A standard two-bolt flange bearing has to be carried on a hull rail that is too thin to hold its threads. Design the piece between them. The datum is the shaft's axis and the rail's inboard face.

The rail is 3 mm steel, with a 44 mm hole for the shaft and a 15 mm hole behind each bolt. The bearing's flange is 14 mm thick. Its outline is a 68 mm circle drawn out to two 31 mm ends, whose M14 × 30 bolts stand 49.5 mm fore and aft of the axis. A 30 mm shaft comes through the rail, and steps down to 25 mm for the bearing.

Chain pull loads the bearing with up to 3.7 kN, square to the shaft. The rail is free for 90 mm fore and aft, and for 80 mm above and below. It sits inside a closed hull. Quantity: 400 a year.

M14 bolts need about one diameter of thread, and a 3 mm rail can't give it. A 15 mm plate of S235, welded to the rail, does. The bolts reach 16 mm past the bearing's flange, so they fill the whole thread and end 1 mm into the rail's clearance holes.

The outline is a stretched octagon, 136 mm long and 68 mm high at the middle. It backs the bearing's flange everywhere, so the casting isn't bent over an edge. The ends narrow to 30 mm, since the flange narrows there too. Beyond each M14 thread, 11.5 mm of metal is left.

The 40 mm hole clears the 30 mm shaft by 5 mm all round. Laser cutting gives outline and holes in one go. Tapping follows, and the pad is coated with the hull after welding.

The model, in build123d:

```python
"""Bearing pad."""

from build123d import *

UNIT_BOLTS = 99  # UCFL205
UNIT_PAD = (68, 15)  # half length, thickness
Z = Vector(0, 0, 1)


def at(point, z=Z, x=None):
    """A place: its origin, and where its own z and x point."""
    return Plane(origin=point, z_dir=z, x_dir=x).location


def both(half):
    """A symmetric outline from its right half."""
    return [*half, *[(-u, v) for u, v in reversed(half) if u]]


def holes(d, points, axis=Z, length=30):
    """Holes of that length about each point, in the piece that is being built."""
    with Locations(*[at(p, axis) for p in points]):
        Cylinder(d / 2, length, mode=Mode.SUBTRACT)


with BuildPart() as pad:
    with BuildSketch():
        Polygon(*both([(14, -34), (UNIT_PAD[0], -15), (UNIT_PAD[0], 15), (14, 34)]), align=None)
        Circle(20, mode=Mode.SUBTRACT)
    extrude(amount=UNIT_PAD[1])
    holes(14, [(side * UNIT_BOLTS / 2, 0) for side in (-1, 1)])  # tapped M14

result = pad.part
```
